In a hand lamp, a flex reel's 12.7 mm spindle needs a second bearing at the bulb end, in a part that lifts out with the wired reel for repair. Heights run from the lamp's base rim: the body's mouth is 51.8 mm inside and ends in a round bead of 1.2 mm radius, centred at 27.1 mm radius and 94.2 mm height; a cord grip turns up to 87 mm, a wave washer of 15.5 × 19.5 mm must seat at 89 mm under a lampholder at 92 mm, and a turning shade with a 54.2 mm flange lies at 96 mm, pressed down by the lamp's cage. The washer presses with 15 N, a 60 N pull on the flex puts about 50 N sideways on the bearing, and the yearly need is 10,000.

Because it must lift out, this plate is a lid and not a seamed end. It is drawn from 0.6 mm DC01, with 0.1 mm of play a side in the mouth. Its lip curves over the bead to an edge 54.2 mm across, and the top of that curve, at 96 mm, is the shade's track. The wave washer pushes the lid down onto the bead, so it needs no fastener of its own.

The floor lies 7 mm below the lip, with its outer face at 89 mm for the washer. Its inner face at 88.4 mm clears the cord grip by 1.4 mm.

The bearing is a collar flanged outwards, 12.95 mm inside. It is 14.15 mm outside, so it fits within the washer's 15.5 mm bore. Its end stands 1.1 mm short of the lampholder and stops the washer from being crushed flat. Over the 1.2 mm straight length, 50 N gives 3.3 MPa.

The model, in OpenSCAD:

```openscad
// Head plate. A lid in the body's mouth, held on the bead by the wave washer and the cage. It lifts out with the wired reel.

$fn = 96;

SHEET = 0.6;
BODY_D = 53;
HEAD_Z = 96;
BEAD_R = 1.2;
DISH_R = 2.5;
HEAD_FLOOR = 89;  // the head plate's outer face
HEAD_PLAY = 0.1;  // its play a side in the body
BEARING_D = 12.95;
COLLAR_H = 2.2;
COLLAR_R = 1;  // greased
FLANGE_D = 54.2;
BORE_R = BODY_D / 2 - SHEET;

// Faces of the sheet
collar_in = BEARING_D / 2;
collar_out = collar_in + SHEET;
collar_top = HEAD_FLOOR - SHEET / 2 + COLLAR_H;
wall_out = BORE_R - HEAD_PLAY;
wall_in = wall_out - SHEET;

// Centres of the bends; COLLAR_R and DISH_R are to the middle of the sheet
collar_x = collar_in + SHEET / 2 + COLLAR_R;
collar_z = HEAD_FLOOR - SHEET / 2 + COLLAR_R;
dish_x = wall_out - SHEET / 2 - DISH_R;
dish_z = HEAD_FLOOR - SHEET / 2 + DISH_R;
lip_x = wall_out + BEAD_R;
lip_z = HEAD_Z - SHEET - BEAD_R;

// Points of a quarter bend about [x, z], from angle a to angle b
function bend(x, z, r, a, b) =
    let (n = $fn / 4)
    [for (i = [0:n]) let (t = a + (b - a) * i / n) [x + r * cos(t), z + r * sin(t)]];

rotate_extrude($fn = 192)
    polygon(concat(
        // Underside, from the bearing collar out to the rim
        [[collar_in, collar_top]],
        bend(collar_x, collar_z, COLLAR_R + SHEET / 2, 180, 270),
        bend(dish_x, dish_z, DISH_R + SHEET / 2, 270, 360),
        bend(lip_x, lip_z, BEAD_R, 180, 90),
        [[FLANGE_D / 2, HEAD_Z - SHEET]],
        // Upper side, back to the collar
        [[FLANGE_D / 2, HEAD_Z]],
        bend(lip_x, lip_z, BEAD_R + SHEET, 90, 180),
        bend(dish_x, dish_z, DISH_R - SHEET / 2, 360, 270),
        bend(collar_x, collar_z, COLLAR_R - SHEET / 2, 270, 180),
        [[collar_out, collar_top]]
    ));
```
